- Driving wheel of a 200 g indoor robot, on smooth floors.
- Datum: outer face of the gear on the wheel's axle; distances outward, in mm.
- Axle: cross section, 4.7 over arms of 1.8, ending at 12.6. The wheel must stop against the gear.
- A round 2 x 2 stud plate, 3.2 thick, closes the outside from 9.5. It needs four studs, 4.88 across and 1.7 high, at 8 pitch.
- Other parts of the robot, within the wheel's outline, reach 0.2 outward of the datum, and the motor leads 0.75.
- Lowest chassis corner: 34.6 below and 31.9 behind the axle, square to the chassis. A 32 nose wheel has its centre 61.1 ahead and 31.3 below. The corner must not touch the floor.
- 67 rpm; at least 0.2 m/s.
- Load 1 N; 0.22 N m if the wheel is held.
- Yearly need: two.

Ground clearance sets the diameter. At 80 mm the chassis corner clears the floor by 1.9 mm, while at 76 mm the robot leans further back and the corner touches. At 67 rpm, 80 mm also gives 0.28 m/s.

I make it a shallow dish, 8 mm deep with a 1.5 mm wall, convex side out. That is stiff and light for a load of 1 N. It is a PA12 powder print, laid flat so that rim and bore are drawn about one centre. The bare rim is the tread, with its outer edge rounded to 0.8 mm.

A central sleeve, 7.4 mm across and 9.5 mm long, runs 1.5 mm past the rim's plane. It stops on the gear and so keeps the rim clear of the parts beside it. The cross bore goes through its whole length, which spreads the held-wheel torque and limits wobble. A funnel leads the axle in. Four studs round the bore take the outer plate.

The model, in CadQuery:

```python
"""Drive dish. Z points outward; z = 0 is the rim's plane, 1.5 outward of the gear's face."""

import math
import cadquery as cq

M = 8.0  # stud pitch
PLAY = 0.2  # elements are this much under the grid
WIDE = M - PLAY
TIGHT = 0.08  # interference of studs, plain pins and cross bores, on the diameter, as stock elements have it; prints are fitted to them
SOCKET_D = 4.8  # toy-brick stud socket
STUD_D, STUD_H = SOCKET_D + TIGHT, 1.7
HOLE_D = 4.9
AXLE_D, AXLE_ARM = HOLE_D - 0.2, 1.8  # 4.8 cross axle; the running clearance comes off it
BAR_HOLE = 3.12
BEAM_W = 7.4
FUNNEL = 0.6  # lead-in at the mouth of a printed bore
EDGE = 0.15  # edge break of bricks and plates
SIDE_Y = 2.5 * M
FACE_Y = SIDE_Y + M / 2
GEAR_Y = FACE_Y + M / 2
DISH_D, DISH_H, DISH_RIM, DISH_WALL, DISH_Y = 80.0, 8.0, 1.5, 1.5, 33.4
HUB_Y = DISH_Y + DISH_H
DISH_SLEEVE = HUB_Y - GEAR_Y - WIDE / 2  # the sleeve stops on the gear, and its cross bore grips the axle


def funnel(d):
    """The lead-in of a bore that begins at z = 0 and runs upward."""
    return (
        cq.Workplane("XZ")
        .polyline([(0, 0), (d / 2 + FUNNEL / 2, 0), (d / 2 - FUNNEL / 2, FUNNEL), (0, FUNNEL)])
        .close()
        .revolve(360, (0, 0), (0, 1))
    )


def cross(d, arm):
    return cq.Sketch().rect(d + 1, arm).rect(arm, d + 1).circle(d / 2, mode="i")


def cross_bore():
    """Grips an axle on its flanks, and a bar on its four inner corners."""
    return cross(AXLE_D - TIGHT, AXLE_ARM - TIGHT).circle(BAR_HOLE / 2).clean()


def dome(radius, height, rim, wall, flat, inner_rim, inner_height):
    """A dish, convex side up: its rim on z = 0, a flat of radius flat on top."""
    return (
        cq.Workplane("XZ")
        .moveTo(inner_rim, inner_height)
        .lineTo(inner_rim, 0)
        .lineTo(radius, 0)
        .lineTo(radius, rim)
        .radiusArc((flat, height), -crown(radius, flat, height - rim))
        .lineTo(0, height)
        .lineTo(0, height - wall)
        .lineTo(flat, height - wall)
        .radiusArc((inner_rim, inner_height), crown(inner_rim, flat, height - wall - inner_height))
        .close()
        .revolve(360, (0, 0), (0, 1))
    )


def crown(outer, inner, rise):
    """Radius of the sphere that rises so much between two circles."""
    return math.hypot(outer, (outer**2 - inner**2 - rise**2) / (2 * rise))


dish = dome(DISH_D / 2, DISH_H, DISH_RIM, DISH_WALL, M + 0.5, DISH_D / 2 - 1.2, 0.4)
dish = dish.edges(cq.selectors.NearestToPointSelector((0, 0, DISH_RIM))).fillet(0.8)

sleeve = cq.Workplane("XY", origin=(0, 0, DISH_H - DISH_SLEEVE)).circle(BEAM_W / 2).extrude(DISH_SLEEVE)
studs = cq.Workplane("XY", origin=(0, 0, DISH_H)).rarray(M, M, 2, 2).circle(STUD_D / 2).extrude(STUD_H)
bore = cq.Workplane("XY").placeSketch(cross_bore()).extrude(2 * M, both=True)

result = (
    dish.union(sleeve)
    .union(studs)
    .faces(">Z")
    .edges()
    .chamfer(EDGE)
    .cut(bore)
    .cut(funnel(AXLE_D).translate((0, 0, DISH_H - DISH_SLEEVE)))
)
```
